A small robot's arm swings on a shoulder in front of the hull's sloping nose, and this part carries that shoulder on both sides. The datum is the nose's flat face at its top edge, in the middle, with y down the slope, z out from the face and x across: the face ends at y = 37.5 and has 3.4 mm holes for M3 screws at x = ±15, y = 16.5 and 30.5; the shoulder's axis runs along x at y = 46.5, z = 22.3; the servo's horn and a free disc, both 20 mm across, face outward 46 mm apart, each with a 6 mm pocket in its middle and four M3 threads on a 14 mm circle, the first 43 degrees from +y toward +z; the free disc can slide 0.5 mm inward on its boss. The arm's heel sweeps a radius of 20 mm about the axis, a stalled servo twists the horn with 1.5 N m, and 2,000 are needed a year.

Two parallel supports on one flat foot make a channel, and 2,000 a year suit laser-cut 5052 sheet, 2 mm thick, with both cheeks folded up.

The cheeks' inner faces stand 46 mm apart, for the horn and the free disc. Where the folds come out narrower, the disc gives way by up to 0.5 mm and lets the arm in. From a root 30 mm long each cheek leans out to a round end of 11 mm radius about the axis, beyond the nose's lower edge. The foot stops at y = 37.5. Its edge and the nearest screw heads lie about 22 mm from the axis, so the arm's heel passes.

Four 3.2 mm holes take the horn's screws. At stall each carries 1.5 / (4 × 0.007) = 54 N, or 9 MPa on the hole's edge. Between them a 6 mm hole, as wide as the disc's pocket, lets a pin through to centre the disc while its screws go in.

The model, in FreeCAD:

```python
"""Nose bracket."""

import math

import FreeCAD as App
import Part
from FreeCAD import Vector

SHEET = 2
M3_HOLE = 3.4
CLOSE_HOLE = 3.2
HULL_TOP = 79
HULL_FRONT = 77.5
NOSE_BEND = 63
NOSE_LENGTH = 37.5
HORN_BOLT_R = 7
SHOULDER = (122, 45.5)
FORK_HALF = 25
CHEEK_R = 11
ACCESS_HOLE = 6  # as wide as the discs' pockets: a pin through it centres them while their screws go in
CHEEK_FROM, CHEEK_SCREWS, CHEEK_HORN_TURN = 7.5, [(x, y) for x in (-15, 15) for y in (16.5, 30.5)], 20  # down the nose


def polar(r, angle, about=(0, 0)):
    return about[0] + r * math.cos(math.radians(angle)), about[1] + r * math.sin(math.radians(angle))


def tangent(point, centre, r, way):
    """Where the line from point touches a circle; way 1 leaves the circle on its left."""
    angle = math.atan2(point[1] - centre[1], point[0] - centre[0])
    return polar(r, math.degrees(angle + way * math.acos(r / math.dist(point, centre))), centre)


def lobe(a, b, centre, r):
    """A face in the YZ plane from the edge a-b out round a circle that lies on its left."""
    a, b, start, middle, end = [
        Vector(0, *p)
        for p in (a, b, tangent(b, centre, r, 1), polar(r, 0, centre), tangent(a, centre, r, -1))
    ]
    return Part.Face(Part.Wire([
        Part.makeLine(a, b),
        Part.makeLine(b, start),
        Part.Arc(start, middle, end).toShape(),
        Part.makeLine(end, a),
    ]))


NOSE_TURN = App.Rotation(Vector(0, 1, 0), NOSE_BEND) * App.Rotation(Vector(0, 0, 1), -90)
NOSE_FACE = App.Placement(
    Vector(HULL_FRONT, 0, HULL_TOP - 2 * SHEET) + NOSE_TURN.multVec(Vector(0, 0, 2 * SHEET)), NOSE_TURN)


def make_nose_bracket():
    """In the frame of the nose's face: y runs down the slope."""
    half = FORK_HALF - 2 * SHEET
    axis = NOSE_FACE.inverse().multVec(Vector(SHOULDER[0], 0, SHOULDER[1]))
    centre = (axis.y, axis.z)

    bracket = Part.makeBox(2 * half, NOSE_LENGTH - CHEEK_FROM, SHEET, Vector(-half, CHEEK_FROM, 0))
    for x, y in CHEEK_SCREWS:
        bracket = bracket.cut(Part.makeCylinder(M3_HOLE / 2, SHEET, Vector(x, y, 0)))

    for side in (-1, 1):
        # the bend up from the plate's edge
        x = side * half
        a, b = (CHEEK_FROM, NOSE_LENGTH)[::side]
        edge = Part.Face(Part.makePolygon([
            Vector(x, a, 0), Vector(x, b, 0), Vector(x, b, SHEET), Vector(x, a, SHEET), Vector(x, a, 0)]))
        bend = edge.revolve(Vector(x, 0, 2 * SHEET), Vector(0, -side, 0), 90)

        # the cheek
        x = side * (FORK_HALF - SHEET / 2) - SHEET / 2
        face = lobe((CHEEK_FROM, 2 * SHEET), (NOSE_LENGTH, 2 * SHEET), centre, CHEEK_R)
        cheek = face.translated(Vector(x, 0, 0)).extrude(Vector(SHEET, 0, 0))
        holes = [(centre, ACCESS_HOLE)]
        holes += [(polar(HORN_BOLT_R, NOSE_BEND - CHEEK_HORN_TURN + 90 * i, centre), CLOSE_HOLE) for i in range(4)]
        for point, diameter in holes:
            cheek = cheek.cut(Part.makeCylinder(diameter / 2, SHEET, Vector(x, *point), Vector(1, 0, 0)))

        bracket = bracket.fuse(bend).fuse(cheek)
    return bracket.removeSplitter()


result = make_nose_bracket()
Part.show(result)
```
